A satellite antenna stands on a short mast above one of a drone's arms. This piece holds the mast.

- Datum: the arm tube's axis, which is level.
- Arm tube: 35 mm outside, 1 mm wall. It carries the arm's bending and may not be drilled. Its end is open when this piece is fitted.
- Mast: upright 8 mm tube, its lower end 20 mm above the datum.
- Antenna: 40 g, 56 mm across, its top 97 mm above the datum.
- The mast must stay upright in flight and through 3 g landings, and be adjustable when first set.
- Rain, dust and rotor vibration.
- 50 a year.

Since the tube can't be drilled, the foot grips it. It is a ring 16 mm long with a 3 mm wall, slid over the tube's open end. The bore is 35 mm, the tube's own size, and lead-ins spring it open as it goes on. Below, a 1.5 mm slit runs through an ear, and one M3 bolt draws it shut. Until that is tightened, the mast can be turned upright.

On top stands a 14 mm post with an 8.3 mm socket, 16 mm deep, whose floor is at the mast's 20 mm. The mast is glued in.

The load is tiny: 40 g at 3 g is 1.2 N, or about 0.1 N m at the tube. Stiffness against vibration matters more, so the post is short and thick.

Ring, post and ear are one piece of printed PA12, which needs no tool for 50 a year.

CAD program (CadQuery, mm):

```python
"""Mast foot."""

import cadquery as cq

CLEAR = {2: 2.4, 3: 3.4, 4: 4.5, 5: 5.5}
STUB_D = 35
SEAT_CHAMFER = 0.5
SLIT_W = 1.5
PRINT_PLAY = 0.3
RAIL_EAR = 10
MAST_D = 8
MAST_FROM = 20
ALONG_X = ((0, 0, 0), (0, 1, 0), 90)


def clamp_bore(tube, length):
    """The bore of a slit nylon clamp, along z. It has the tube's own size, and its lead-ins spring it open as the tube goes in."""
    mouth = tube / 2 + SEAT_CHAMFER
    end = [(tube / 2, length / 2 - SEAT_CHAMFER), (mouth, length / 2), (mouth, length), (0, length)]
    return (
        cq.Workplane("XZ")
        .polyline([*[(r, -z) for r, z in reversed(end)], *end])
        .close()
        .revolve(360, (0, 0, 0), (0, 1, 0))
    )


MAST_PINCH_Z = -STUB_D / 2 - 7

foot = (
    cq.Workplane("XY")
    .cylinder(16, STUB_D / 2 + 3)
    .rotate(*ALONG_X)
    .union(cq.Workplane("XY").circle(7).extrude(MAST_FROM + 16))
    .union(cq.Workplane("XY").rect(12, RAIL_EAR).extrude(-(5 - MAST_PINCH_Z)))
    .cut(clamp_bore(STUB_D, 16).rotate(*ALONG_X))
    .cut(cq.Workplane("XY").rect(16, SLIT_W).extrude(-STUB_D))
    .cut(cq.Workplane("XY", origin=(0, 0, MAST_FROM)).circle((MAST_D + PRINT_PLAY) / 2).extrude(16))
    .cut(
        cq.Workplane("XZ", origin=(0, 0, MAST_PINCH_Z))
        .circle(CLEAR[3] / 2)
        .extrude(RAIL_EAR / 2, both=True)
    )
)

result = foot
```
